This is the right-hand lower side member of a 20 kg field rover. One is needed a year. It works outdoors in mud and rain.

Datum: rear end, outer face and underside.

- Four cross members lie on it, each held by one 4 mm rivet 12.5 mm inboard, at 53, 287, 353 and 386.5 mm from the rear. Their ends stop 3.5 mm inside the outer face.
- Two wheel brackets hang below it on two M5 screws each, 14 mm inboard, at 7 and 29 mm, and at 311 and 333 mm.
- Two uprights, 25 mm wide, stand against the outer face. Each has one 4 mm rivet 12.5 mm above the underside, at 9.5 and 290.5 mm.
- Two 4 mm motor cables pass up through it at 170 mm, 14 mm inboard, in a 14 mm rubber grommet.
- Load: 294 N down, midway between the wheel brackets, in a 3 g jolt.

The rail needs a flat ledge for the cross members and brackets, and an upright face for the uprights. Angle gives both in one stock section, so the piece is only sawn and drilled. I choose 25 x 3 mm in 6063-T6, 399 mm long, which ends flush with the front cross member if that is 25 mm wide too.

The brackets' centres are 304 mm apart, so the jolt bends the rail with 294 x 0.304 / 4 = 22 N m. The worst place is the cable hole, which sits exactly mid-span and takes 14 mm out of the ledge. What is left has a section modulus of about 404 mm³, so the stress is 55 MPa, a third of yield.

The 3 mm upright leg leaves 0.5 mm to the cross members' ends. Rivet holes are 4.1 mm and screw holes 5.5 mm. Paint keeps the mud off the metal.

The model, in OpenSCAD:

```openscad
// Right bottom rail.

$fn = 96;

BAR = 25;  // angle and flat bar
BAR_T = 3;
RAIL_X = 104;  // outer face of the rails; the uprights lie outside it
FRAME_END = 153;
RAIL_REAR = FRAME_END - BAR_T;
SHELF_FRONT = -249;
UPRIGHT_Y = FRAME_END - BAR / 2;
RIVET_HOLE = 4.1;
M5_HOLE = 5.5;
SHELF_BAR_Y = SHELF_FRONT + BAR / 2;
BATTERY_BAR_Y = -203;
FLOOR_BAR_YS = [-137, 97];
GROMMET_HOLE = 14;
MOTOR_LEAD_AT = [90, -20];  // grommet in each bottom rail
AXLE_YS = [-172, 132];
HANGER_SCREW_X = 90;
HANGER_SCREW_PITCH = 22;
eps = 0.01;

function both(size) = [-size / 2, size / 2];

// Angle along X with its corner on the axis. Holes are [x, distance from the corner, d], in the leg that lies flat and in the one that stands.
module angle_bar(length, flat_holes, side_holes) {
    difference() {
        rotate([90, 0, 90])
            linear_extrude(length)
                polygon([[0, 0], [BAR, 0], [BAR, BAR_T], [BAR_T, BAR_T], [BAR_T, BAR], [0, BAR]]);
        for (h = flat_holes)
            translate([h[0], h[1], -eps])
                cylinder(d = h[2], h = BAR_T + 2 * eps);
        for (h = side_holes)
            translate([h[0], -eps, h[1]])
                rotate([-90, 0, 0])
                    cylinder(d = h[2], h = BAR_T + 2 * eps);
    }
}

BOTTOM_RAIL_HOLES = [
    for (y = concat([SHELF_BAR_Y, BATTERY_BAR_Y], FLOOR_BAR_YS)) [y, BAR / 2, RIVET_HOLE],
    for (y = AXLE_YS, dy = both(HANGER_SCREW_PITCH)) [y + dy, RAIL_X - HANGER_SCREW_X, M5_HOLE],
    [MOTOR_LEAD_AT[1], RAIL_X - MOTOR_LEAD_AT[0], GROMMET_HOLE]
];

// Hole positions along the bar, measured from the rear end
function along(found) = [for (h = found) [RAIL_REAR - h[0], h[1], h[2]]];

angle_bar(
    RAIL_REAR - SHELF_FRONT,
    along(BOTTOM_RAIL_HOLES),
    along([for (y = [-UPRIGHT_Y, UPRIGHT_Y]) [y, BAR / 2, RIVET_HOLE]])
);
```
